Job: carry a thin solar panel on the outside of a circuit board, on a robot that tumbles and lands on the panel's rear edge.

- Datum: the panel's centre, y toward the rear.
- Panel: 37 x 33 x 1.2 mm, flat back. Two solder pads, 0.1 mm thick, take up the front 2.5 mm of the back, and 0.9 mm wires leave them forward.
- Board: flat, and wider than the panel here. Clipped leads stand 0.5 mm proud of it in the front 6 mm of the panel's area.
- Two more soldered leads stand proud at (-2.5, 7.75) and (-2.5, 9.25).
- The panel's outer face must stay at least 0.5 mm below the soles of rubber feet 3.6 mm high on the same board.
- Load: part of the robot's 80 g at rest, and its landings on the rear edge.
- Needed: 20 a year.

Landings fall on the panel's rear edge, so the support has to reach that edge. The pad is 34 x 27 mm and sits flush with the panel at the rear. This leaves the front 6 mm open for the solder pads, wires and clipped leads.

It is adhesive foam, which bonds both faces and softens the blow. The thickness is 1.5 mm: a solder pad and wire take 0.1 + 0.9 = 1.0 mm of it. With the 1.2 mm panel the stack is 2.7 mm, 0.9 mm below the feet's soles.

The two leads farther back would lift the foam, so a slot 3 mm wide and 4.5 mm long clears both. The pad is cut from sheet with its slot, and the corners have a 1 mm radius.

The model, in build123d:

```python
"""Cell pad. The origin is the pad's own centre, 3 mm behind the panel's; z = 0 lies on the panel, and z points to the board.

CELL_Y, CELL_PAD_Y and SOCKET_AT are measured from the board's origin, 23.5 mm ahead of the panel's centre.
"""

from build123d import *

CELL_SIZE = (37, 33, 1.2)  # resin on a thin board, since the body rests and lands on its rear edge
CELL_Y = 23.5
CELL_PAD_SIZE = (34, 27)
CELL_PAD_T = 1.5
CELL_PAD_Y = CELL_Y + (CELL_SIZE[1] - CELL_PAD_SIZE[1]) / 2  # flush with the cell's rear edge
WINDOW_WIDTH = 3  # round the motor socket's solder joints
PAD_CORNER = 1
SOCKET_AT = (-2.5, 32)
SOCKET_PITCH = 1.5
SOCKET_PINS = [(0, -SOCKET_PITCH / 2), (0, SOCKET_PITCH / 2)]
MOTOR_HOLES = [(SOCKET_AT[0] + x, SOCKET_AT[1] + y) for x, y in SOCKET_PINS]
WINDOWS = [[(x, y - CELL_PAD_Y) for x, y in MOTOR_HOLES]]
size = CELL_PAD_SIZE
thickness = CELL_PAD_T
windows = WINDOWS

with BuildPart() as pad:
    with BuildSketch():
        RectangleRounded(*size, PAD_CORNER)
        for start, end in windows:
            SlotCenterPoint((Vector(start) + Vector(end)) / 2, end, WINDOW_WIDTH, mode=Mode.SUBTRACT)
    extrude(amount=thickness)

result = pad.part
```
